Each drive wheel of a robot vacuum cleaner needs an axle that joins the wheel to the last gear; that makes 200,000 a year. Datum: the gear case's back face, z outboard. The wheel is inboard.

- Hub: hexagon socket, 8.05 across flats, from z = −17 to −14.2, then a bore of Ø4.88.
- Inner bush: bore 5, z = −2.9 to 2.1.
- Retaining clip DIN 6799, size 4, which bears on that bush's outboard face.
- Gear: bore Ø4.88 up to z = 4.2, then a 3.42 square hole up to z = 7.9.
- Outer bush: bore 3, z = 12.7 to 16.7.

All parts but the clip go on from the outboard end. The tyre's middle is at z = −9. It carries 8 N of weight, and 15 N of thrust at a stall, when the torque is 0.45 N m. Damp floors and dust.

The diameters fall from one end to the other: hexagon head, 4.92 mm shank, 3.45 mm square, 2.92 mm tip. That suits cold heading, which at 200,000 a year wastes little steel and needs no turning. C10C steel forms well, and 5 µm of zinc keeps off rust.

The head, 2.5 mm thick, drives the hub and lies 0.3 mm inside it. The square drives the gear. It is the weakest section in torsion: 450 / (0.208 x 3.45³) = 53 MPa. The clip's groove, 4 mm thick, sees 36 MPa. Bending is worst at the tip's root, where the loads on tyre and teeth together give at most about 73 MPa, which the steel bears.

Shank and tip are each 0.08 mm under their bushes, so about 0.07 mm of play is left over the zinc without grinding. The clip's groove is rolled, from z = 2.2 to 2.95. The square's corners are cut back by a cone at the end and lead it into the gear.

CAD program (CadQuery, mm):

```python
"""Wheel axle. : a hexagon drives the hub, a square carries the last gear, and the groove takes a DIN 6799 4 clip, which bears on the inner bush."""

from math import sqrt
import cadquery as cq

TYRE_X = 89
ARM_X = 106
ARM_RIM = 12.7
GEAR_PLANES = [(2.2, 4.7), (5.1, 8.1), (8.5, 11.8)]
AXLE_D, AXLE_TIP_D, AXLE_FLATS, AXLE_GROOVE, AXLE_LEAD = 4.92, 2.92, 3.45, (2.2, 2.95), 0.6

AXLE_HEAD = (TYRE_X + 0.3 - ARM_X, TYRE_X + 2.8 - ARM_X)
AXLE_SQUARE, AXLE_END = (AXLE_GROOVE[1] + 1.25, GEAR_PLANES[1][1] - 0.2), ARM_RIM + 3.6

r, top = AXLE_D / 2, AXLE_SQUARE[1]

lead = (
    cq.Workplane("XZ")
    .polyline([(r - AXLE_LEAD, top), (r + 1, top), (r + 1, top - AXLE_LEAD - 1)])
    .close()
    .revolve(360, (0, 0, 0), (0, 1, 0))
)
groove = (
    cq.Workplane("XY")
    .workplane(offset=AXLE_GROOVE[0])
    .circle((AXLE_D + 1) / 2)
    .circle(4 / 2)
    .extrude(AXLE_GROOVE[1] - AXLE_GROOVE[0])
)

axle = (
    cq.Workplane("XY")
    .workplane(offset=AXLE_HEAD[0])
    .polygon(6, 2 * 8 / sqrt(3))
    .extrude(AXLE_HEAD[1] - AXLE_HEAD[0])
    .faces(">Z").workplane()
    .circle(AXLE_D / 2)
    .extrude(AXLE_SQUARE[0] - AXLE_HEAD[1])
    .faces(">Z").workplane()
    .rect(AXLE_FLATS, AXLE_FLATS)
    .extrude(AXLE_SQUARE[1] - AXLE_SQUARE[0])
    .cut(lead)  # leads the square into the gear
    .faces(">Z").workplane()
    .circle(AXLE_TIP_D / 2)
    .extrude(AXLE_END - top)
    .cut(groove)
    .faces(">Z").edges()
    .chamfer(0.3)
)

result = axle
```
